A walking exoskeleton's backpack and pelvis beam have to be joined to the stiff shell behind the wearer's back. This part is the link between them. Heights are above the hip axis, sideways sizes from the middle.

- Rear: lies flat on the pack's sheet tray. Four M6 screws go through the tray into the beam, at ±40, heights 38 and 130.
- Four M4 screws come from inside the tray, at ±8, heights 200 and 350.
- Front: a 3 mm plastic shell lies flat on it, held by M5 screws from the wearer's side at ±42, heights 84 and 270. Nothing may stand proud under the shell.
- Between tray and shell there is at most 8 mm.
- Load: both hips at peak torque, 240 Nm, pull the upper shell screws forward with 240 / 0.27 = 890 N.
- 50 a year.

The frame must spread a 890 N pull from two screws into the tray and lie flat on both faces. I mill it from 6 mm 7075-T6 plate, since it needs countersinks, threads and windows in one flat piece.

It is 104 mm wide and tapers to 44 at the top. Three windows leave side bars 22 to 26 mm wide, with cross bars where the M4 screws sit. The M6 heads are countersunk on the wearer's side, so the shell lies flat. M4 and M5 threads are cut in the plate itself.

Between the M4 rows the frame spans 150 mm, with the pull 70 mm from one end: 890 × 70 × 80 / 150 = 33 Nm. Two bars 22 mm wide, less their 5 mm holes, have a modulus of 204 mm³, so the stress is about 163 MPa. A square opening, 28 mm across, sits near the top.

The part in build123d (millimetres):

```python
"""Back frame."""

from math import acos, sin, tan
from build123d import *

BEAM_SCREWS = [(y, z) for y in (38, 130) for z in (-40, 40)]
BACK_SCREWS = [(y, z) for y in (200, 350) for z in (-8, 8)]
SHELL_ROWS = (84, 270)
SHELL_PITCH = 84
SHELL_SCREWS = [(y, s * SHELL_PITCH / 2) for y in SHELL_ROWS for s in (-1, 1)]
CLEAR = {2: 2.4, 3: 3.4, 4: 4.5, 5: 5.5, 6: 6.6, 8: 9}
Z = Vector(0, 0, 1)
CUT = Mode.SUBTRACT


def path(points, closed=False):
    """Straights through corners (x, y) or (x, y, radius)."""
    at, edges, ends = [Vector(*p[:2]) for p in points], [], []
    for i, p in enumerate(points):
        if len(p) < 3 or not p[2]:
            ends.append((at[i], None, at[i]))
            continue
        a, b = (at[i - 1] - at[i]).normalized(), (at[(i + 1) % len(at)] - at[i]).normalized()
        half = acos(a.dot(b)) / 2
        ends.append((at[i] + a * (p[2] / tan(half)), at[i] + (a + b).normalized() * (p[2] / sin(half) - p[2]), at[i] + b * (p[2] / tan(half))))
    for i, (start, middle, end) in enumerate(ends):
        if middle is not None:
            edges.append(Edge.make_three_point_arc(start, middle, end))
        following = ends[(i + 1) % len(ends)][0]
        if (closed or i < len(ends) - 1) and (following - end).length > 1e-6:
            edges.append(Edge.make_line(end, following))
    return Wire(edges)


def outline(*points):
    face = Face(path(points, closed=True))
    return Sketch([face if face.normal_at().Z > 0 else -face])


def box(x0, x1, y0, y1, r=0):
    return outline((x0, y0, r), (x1, y0, r), (x1, y1, r), (x0, y1, r))


def layer(sketch, low, high, mode=Mode.ADD, on=Plane.XY):
    """Extrudes a sketch between two heights above a plane."""
    return extrude(on.offset(low) * sketch, high - low, dir=on.z_dir, mode=mode)


def spun(profile, on=Plane.XY):
    return on * Solid.revolve(Plane.XZ * outline(*profile).face(), 360, Axis.Z)


def bore(points, way, profile):
    """Cuts a round hollow of (radius, depth) into the piece at each point."""
    add([spun([(0, profile[0][1]), *profile, (0, profile[-1][1])], Plane(p, z_dir=way)).rotate(Axis(p, way), 45) for p in points], mode=CUT)


def drill(points, way, d, depth, lead=0):
    bore(points, way, [(d / 2 + lead, 0), (d / 2, lead), (d / 2, depth)] if lead else [(d / 2, 0), (d / 2, depth)])


def countersink(points, way, d, depth):
    """For ISO 10642."""
    drill(points, way, CLEAR[d], depth, lead=(2.24 * d - CLEAR[d]) / 2)


with BuildPart() as frame:
    layer(outline((-52, 28, 8), (52, 28, 8), (52, 285, 30), (22, 400, 14), (-22, 400, 14), (-52, 285, 30)), 0, 6)
    layer(box(-28, 28, 46, 122, 12) + box(-26, 26, 140, 186, 12) + outline((-30, 214, 10), (30, 214, 10), (30, 285, 20), (16, 336, 8), (-16, 336, 8), (-30, 285, 20)), 0, 6, CUT)
    layer(box(-14, 14, 362, 390, 8), 0, 6, CUT)
    countersink([(z, y, 0) for y, z in BEAM_SCREWS], Z, 6, 6)
    drill([(z, y, 0) for y, z in BACK_SCREWS], Z, 4, 6)
    drill([(z, y, 0) for y, z in SHELL_SCREWS], Z, 5, 6)

result = frame.part
```
